A robot's cables pass through the middle of its first joint, and this part keeps them apart from the gears and grease around them. It is fixed to the turret floor and turns with it, ±170° at up to 205°/s.

Measured down from the floor's upper face, it meets a 61 H7 bore from 0 to 28 mm, reducer parts with a 62 mm bore from 31 to 144 mm, which spin beyond 76 mm, and a fixed 60 x 72 x 7 lip seal from 145 to 152 mm. A cable clamp frame stands at 169 mm. The floor bore has an O-ring step, 66.5 mm wide and 1.5 mm deep, that needs a flat face over it; screws and plugs leave a 100 mm circle free there. The cables lie within a 50 mm circle. 300 are needed a year.

The seal and the cables settle the diameters: 60 mm outside for the lip and 54 mm inside for a 50 mm bundle. That leaves a 3 mm wall and 1 mm of air to the spinning bores.

I turn it from C45 steel and grind the seal track, because a lip needs a smooth, round surface that aluminium would not keep in dusty service. Plain C45, at about 200 HB, would not keep it for long either. So before grinding, the track is induction hardened to at least 55 HRC where the lip runs, 145 to 152 mm below the floor, with at least 0.3 mm of hard skin left after grinding. The grinding also takes out what the heat has moved in the thin wall. The end tapers from 60 to 56 mm over 4 mm, so that it opens the lip instead of cutting it. It stops 156 mm below the floor, 13 mm short of the clamp frame.

At the top, a 60.96 mm register, 27 mm long, centres the tube in the 61 mm bore. Being about 1 mm larger than the track, it lets the track pass the bore untouched. Left square, the register's lower edge could nick the O-ring or catch in the bore. It has a chamfer of 0.3 mm x 45°, because its 0.48 mm step has no room for the 0.5 mm that the other edges get. A flange of 94 x 4 mm closes the O-ring step and takes four M5 screws on a 78 mm circle.

The model, in CadQuery:

```python
"""J1 cable tube, drawn as on a standing robot: z runs up from the robot's mounting face, and the turret floor's upper face is at z = 366."""

import cadquery as cq

LEAD = 0.5  # lead-in chamfer of bores and spigots
SLIP = 0.04
CLEAR = {3: 3.4, 4: 4.5, 5: 5.5, 6: 6.6, 8: 9, 10: 11, 12: 13.5, 16: 18, 20: 22}

J1_SEAL_BORE = 60
J1_MOTOR_Z = 212
TURRET_FLOOR = 366

SEAL_LEAD = {40: 3, 60: 4, 100: 6, 180: 7}  # DIN 3760: the cone that opens a lip is this much smaller than the shaft, and as long
REGISTER_D, REGISTER_LEAD = J1_SEAL_BORE + 1 - SLIP, 0.3  # the register's step is too low for LEAD

bottom, top = J1_MOTOR_Z - 2, TURRET_FLOOR + 4
bore_r, seal_r, register_r, flange_r = 54 / 2, J1_SEAL_BORE / 2, REGISTER_D / 2, 94 / 2
seal_lead = SEAL_LEAD[J1_SEAL_BORE]

# The seal track is induction hardened to at least 55 HRC, then ground
section = [
    (bore_r + LEAD, bottom),
    (seal_r - seal_lead / 2, bottom),
    (seal_r, bottom + seal_lead),
    (seal_r, 339),
    (register_r - REGISTER_LEAD, 339),
    (register_r, 339 + REGISTER_LEAD),
    (register_r, TURRET_FLOOR),
    (flange_r - LEAD, TURRET_FLOOR),
    (flange_r, TURRET_FLOOR + LEAD),
    (flange_r, top - LEAD),
    (flange_r - LEAD, top),
    (bore_r + LEAD, top),
    (bore_r, top - LEAD),
    (bore_r, bottom + LEAD),
]

tube = cq.Workplane("XZ").polyline(section).close().revolve(360, (0, 0), (0, 1))

# screw holes
result = (
    tube.faces(">Z")
    .workplane(origin=(0, 0, top))
    .polarArray(78 / 2, 0, 360, 4)
    .hole(CLEAR[5])
)
```
